- What it does: supports one rear corner of the front platform on a firefighting robot. The platform's main screws sit further in, so this corner would otherwise hang free.
- Datum: outer face and top edge of the hull's front plate, which is upright, 10 mm thick, S355 steel.
- The platform is 5 mm steel sheet. Its underside is level with the plate's top edge.
- A 9 mm hole in the platform, for an M8 screw put in from above, lies 45 mm ahead of the plate.
- Load: a crew member steps on the corner, 1.5 kN downward at the hole.
- Wet, sooty, and shaken by driving over kerbs.
- 40 a year, two to a robot.

A nut under the platform would be hard to hold, so the lug carries the thread itself. It is cut from 12 mm plate: an M8 × 16 screw through the 5 mm sheet then has 11 mm of thread.

The step bends it with 1.5 kN × 45 mm = 67.5 N m at the front plate. The root is 48 mm wide, so the stress is 67,500 / (48 × 12² / 6) = 59 MPa, a quarter of what S235 bears. Toward the tip the moment falls, and the lug narrows to 24 mm. That leaves over 10 mm of steel on each side of the thread. The tip's corners are rounded to 8 mm.

It is laser-cut, welded to the front plate with its top flush with the plate's edge, and tapped and painted after welding, so that heat doesn't spoil the thread.

The step pulls at the top of the root, where a flush joint has no room for a fillet. With a square edge there, the weld on the underside would be bent alone: even with a 5 mm throat it would see 67,500 / (48 × 5² / 6) = 338 MPa, more than S235 bears. So the top edge of the root has a 5 mm bevel, ground on before welding, then filled and ground flush; a fillet runs along the underside. The two welds lie about 9.5 mm apart, so the upper one bears 67,500 / 9.5 = 7,100 N, or 7,100 / (48 × 5) = 30 MPa.

CAD program (build123d, mm):

```python
"""Corner lug. Welded to the front plate, under a rear corner of the platform.
x runs forward and z up: the plate's outer face is at x = 925, its top edge at z = 438. y = 0 is the lug's middle."""

import math
from build123d import *

HULL_X = 925
PLATFORM_Z = 443
PLATFORM_THICK = 5
CORNER_SCREW_AT, CORNER_LUG = (970, 402), 12
ROOT_BEVEL = 5  # room for the upper weld, which is ground flush


def level(z):
    return Plane.XY.offset(z)


def shape(outline, radius=0):
    """A flat face from its corners; a third number rounds that corner."""
    face = Face(Wire.make_polygon([p[:2] for p in outline]))
    for p in outline:
        if r := p[2] if len(p) > 2 else radius:
            face = face.fillet_2d(r, [min(face.vertices(), key=lambda v: math.dist((v.X, v.Y), p[:2]))])
    return face


def disc(d, centre=(0, 0)):
    return Face(Wire.make_circle(d / 2, Plane(origin=centre)))


def slab(plane, outline, thick, cut=(), radius=0, mode=Mode.ADD):
    """Extrudes an outline, less the faces that lie inside it."""
    face = outline if isinstance(outline, Face) else shape(outline, radius)
    face = Face(face.outer_wire(), [c.outer_wire() for c in cut])
    add(Solid.extrude(plane * face, plane.z_dir * thick), mode=mode)


def drill(places, d, depth, start=-0.5):
    """A hole along the shank of each screw, from start to depth under its head."""
    add([Solid.make_cylinder(d / 2, depth - start, Plane(origin=(0, 0, -depth))).moved(p) for p in places], clean=False, mode=Mode.SUBTRACT)


def flat(plane, outline, thick, cut=(), radius=0, holes=()):
    """A plain plate; holes are (places, diameter, depth) for its screws."""
    with BuildPart() as plate:
        slab(plane, outline, thick, cut, radius)
        for row in holes:
            drill(*row)
    return plate.part


PLATFORM_UNDER = PLATFORM_Z - PLATFORM_THICK

x = CORNER_SCREW_AT[0]

lug = flat(level(PLATFORM_UNDER - CORNER_LUG), [(HULL_X, -24), (x + 13, -12, 8), (x + 13, 12, 8), (HULL_X, 24)], CORNER_LUG, [disc(8, (x, 0))])
result = chamfer(lug.edges().group_by(Axis.X)[0].sort_by(Axis.Z)[-1], ROOT_BEVEL)  # the top edge of the root
```
